- Bearing for both aluminium uprights of a hand-turned indexing head: two per head, 200 a year.
- Datum: the upright's inner face, on the spindle axis. The upright is 18 mm thick, with a 16 H7 bore. A 2 mm oil way comes down 9 mm from the datum.
- Spindle: hardened and ground, 11.98 mm h5. Both bearings must line up.
- Inner side, rear upright: a 22 mm steel thrust ring turns 1 mm from the datum.
- Inner side, front upright: a fixed ring segment, 20 mm inside diameter, lies on the face, and a collar stands 1.5 mm off.
- Outer side, rear upright: an 18 mm steel washer turns 0.54 mm from the upright and must not rub on it. End float is 0.04 mm.
- Loads: 256 N sideways at the front; 150 N end-on from the thrust ring.
- Chips and cutting oil get in; customers replace it themselves.

A hardened spindle turned slowly by hand suits a plain bronze bearing. The side load is only 256 / (12 x 19.5) = 1.1 MPa. Phosphor bronze is turned from bar.

The body is 16.05 mm for a 16 mm bore, so it presses in and can be pressed out when worn. Its last 1 mm tapers to 15.4 mm to start it straight. Pressing closes the bore a little, so the 12 mm size is reamed after fitting, through both bushes in line. Turned to 12 mm, the bore would give the reamer only what pressing closes, about 0.03 mm at most: too little to bring the two bushes into line. So it is turned to 11.8 mm, which leaves at least 0.2 mm to ream, or 0.1 mm a side. A spare comes at 11.8 mm too, so the customer needs a 12 mm H7 reamer that reaches through both bushes.

The 1 mm flange stops the bush at the inner face and carries the thrust ring: 150 N on about 150 mm² is 1 MPa. At 19 mm across, it clears the 20 mm ring segment by 0.5 mm.

At 19.5 mm overall, the plain end stands 0.5 mm out of the upright, so the turning washer runs on bronze, not aluminium. A 2 mm hole, 10 mm from the flange's face, meets the oil way.

The model, in CadQuery:

```python
"""Bearing bush.

z = 0 is the flange's outer face, 1 mm off the upright's inner face.
+Z runs into the upright; +Y is up, towards the oil way.
"""

import cadquery as cq

EDGE = 0.3  # edge break
BUSH_PRESS = 0.05  # interference
UPRIGHT_T = 18
OIL_D = 2
BUSH_D, BUSH_L, FLANGE_D, FLANGE_T = 16, 19.5, 19, 1
SHANK_D = 12
REAM = 0.2  # left in the bore, reamed out in line after pressing
MOUTH = 0.2  # chamfer of the bore mouths and the flange

bore_r = (SHANK_D - REAM) / 2
flange_r = FLANGE_D / 2
press_r = (BUSH_D + BUSH_PRESS) / 2

# Half section as (radius, z)
BUSH_OUTLINE = [
    (bore_r + MOUTH, 0),
    (flange_r - MOUTH, 0),
    (flange_r, MOUTH),
    (flange_r, FLANGE_T - MOUTH),
    (flange_r - MOUTH, FLANGE_T),
    (press_r, FLANGE_T),
    (press_r, BUSH_L - 1),
    (BUSH_D / 2 - EDGE, BUSH_L),
    (bore_r + MOUTH, BUSH_L),
    (bore_r, BUSH_L - MOUTH),
    (bore_r, MOUTH),
]

bush = cq.Workplane("XZ").polyline(BUSH_OUTLINE).close().revolve(360, (0, 0), (0, 1))

# Oil hole through the +Y wall only
oil_hole = (
    cq.Workplane("XZ", origin=(0, 0, FLANGE_T + UPRIGHT_T / 2))
    .circle(OIL_D / 2)
    .extrude(-BUSH_D)
)

result = bush.cut(oil_hole)
```
